The rear bearing of a servo motor sits in a die-cast aluminium bracket that warms to about 100 °C. Its outer ring has to slide lengthwise as the shaft grows, and it would wear the aluminium. Design something to line the seat.

Taking the pocket's mouth as z = 0, the pocket is 52.00 mm in diameter and 16 mm deep, with a flat floor. The bearing is 47 mm outside and 14 wide and lies from z = 0 to 14. A wave spring fills the last 2 mm and pushes it toward the mouth with 130 N. The bearing carries 510 N across. Your part must stay tight in the bracket when warm, and the bearing must run true to the bracket. 20,000 a year.

Steel grows like the bearing and takes the sliding, so this is a plain ring turned from C45 tube, 16 mm long to fill the pocket.

It has to outlast the aluminium's growth. At 100 °C the bracket's bore gains about 52 x 10e-6 x 80 = 0.04 mm on the steel. I make the outside 52.09, so about half of the 0.09 mm press is left when warm. The leading edge has a 0.6 mm chamfer to start it straight.

The finished bore is 47.02, a G6 fit in which the bearing's ring can slide. The wall is then 2.5 mm. Pressing closes the bore to a taper, so it is left small and finished in the bracket, which also makes it true to the bracket's other bores. A 0.4 mm chamfer at the inner end lets the boring tool run out before it meets the aluminium floor.

CAD program (CadQuery, mm):

```python
"""Bearing liner."""

import cadquery as cq

LINER_D, LINER_LENGTH, LINER_PRESS = 52, 16, 0.09
REAR_BEARING = (20, 47, 14)
LINER_BORE = REAR_BEARING[1] + 0.02  # G6, finished with the liner in the bracket; the outer ring slides in it as the motor warms
LINER_RUN_OUT = 0.4  # the boring tool ends in this chamfer, short of the bracket's floor

outer, inner = (LINER_D + LINER_PRESS) / 2, LINER_BORE / 2
liner = (
    cq.Workplane("XZ")
    .polyline([(inner + 0.5, 0), (outer - 0.3, 0), (outer, 0.3), (outer, LINER_LENGTH - 0.6), (outer - 0.6, LINER_LENGTH),
               (inner + LINER_RUN_OUT, LINER_LENGTH), (inner, LINER_LENGTH - LINER_RUN_OUT), (inner, 0.5)])
    .close()
    .revolve(360, (0, 0, 0), (0, 1, 0))
)

result = liner
```
